- The job: hold the upper end of a shock's coil spring, and let a mechanic set the ride height by moving it along the shock's body.
- Body: outside thread M20 × 1, 30 mm long.
- Spring: 30 mm outside, 23 mm inside, 18 N/mm. It presses with 40 N at rest and 380 N at full bump, and must stay centred.
- Above it, a separate lock ring with the same thread, 30 mm outside, is jammed against its flat top.
- Turned by hand with the shock fitted; wet, gritty surroundings.
- Quantity: 800 a year.

This is a nut with a spring seat, so it is turned from 6061-T6 bar and black anodised.

The flange is 30 mm across, the same as the spring, so the whole wire is covered and nothing sticks out. Its rim is knurled for the fingers. Below the flange, a spigot 22.6 mm in diameter and 2 mm high enters the spring's 23 mm bore with 0.4 mm of play and keeps it off the body's thread. A 0.3 mm chamfer helps it in.

The flange is 3.5 mm thick. With the spigot, the M20 × 1 thread is 5.5 mm long, more than five turns for a load of 380 N. One turn moves the seat by 1 mm and changes the spring's force by 18 N, which is fine enough to match two shocks by counting turns. The flat top gives the lock ring its full face.

CAD program (build123d, mm):

```python
"""Preload collar."""

from math import acos, dist, tan
from build123d import *

BODY_D = 20
SPRING_D = 30
SPIGOT_D = 22.6
SPIGOT_H = 2
COLLAR_H = 3.5


def corner_arcs(corners):
    """For each corner: where its arc starts, where it ends, and its radius (negative on a right turn)."""
    arcs = []
    for before, here, after in zip([corners[-1], *corners], corners, [*corners[1:], corners[0]]):
        a, p, b = (Vector(c[0], c[1]) for c in (before, here, after))
        r = here[2] if len(here) > 2 else 0
        back, on = (a - p).normalized(), (b - p).normalized()
        setback = r / tan(acos(back.dot(on)) / 2) if r else 0
        start, end = p + back * setback, p + on * setback
        arcs.append(((start.X, start.Y), (end.X, end.Y), r if on.cross(back).Z > 0 else -r))
    return arcs


def sketch(*outlines, plane=Plane.XY):
    """Faces on a plane from lists of corners (x, y, radius)."""
    with BuildSketch(plane) as faces:
        for corners in outlines:
            arcs = corner_arcs(corners)
            with BuildLine():
                for (start, end, r), following in zip(arcs, [*arcs[1:], arcs[0]]):
                    if r:
                        RadiusArc(start, end, -r)
                    if dist(end, following[0]) > 1e-6:
                        Line(end, following[0])
            make_face()
    return faces.sketch


def section(profile):
    """The half section (r, z) of a turned piece."""
    return sketch(profile, plane=Plane.XZ)


COLLAR_PROFILE = [(BODY_D / 2, COLLAR_H), (SPRING_D / 2 - 0.5, COLLAR_H), (SPRING_D / 2, COLLAR_H - 0.5), (SPRING_D / 2, 0), (SPIGOT_D / 2, 0), (SPIGOT_D / 2, 0.3 - SPIGOT_H),
                  (SPIGOT_D / 2 - 0.3, -SPIGOT_H), (BODY_D / 2, -SPIGOT_H)]
profile = COLLAR_PROFILE

with BuildPart() as piece:
    revolve(section(profile))

result = piece.part
```
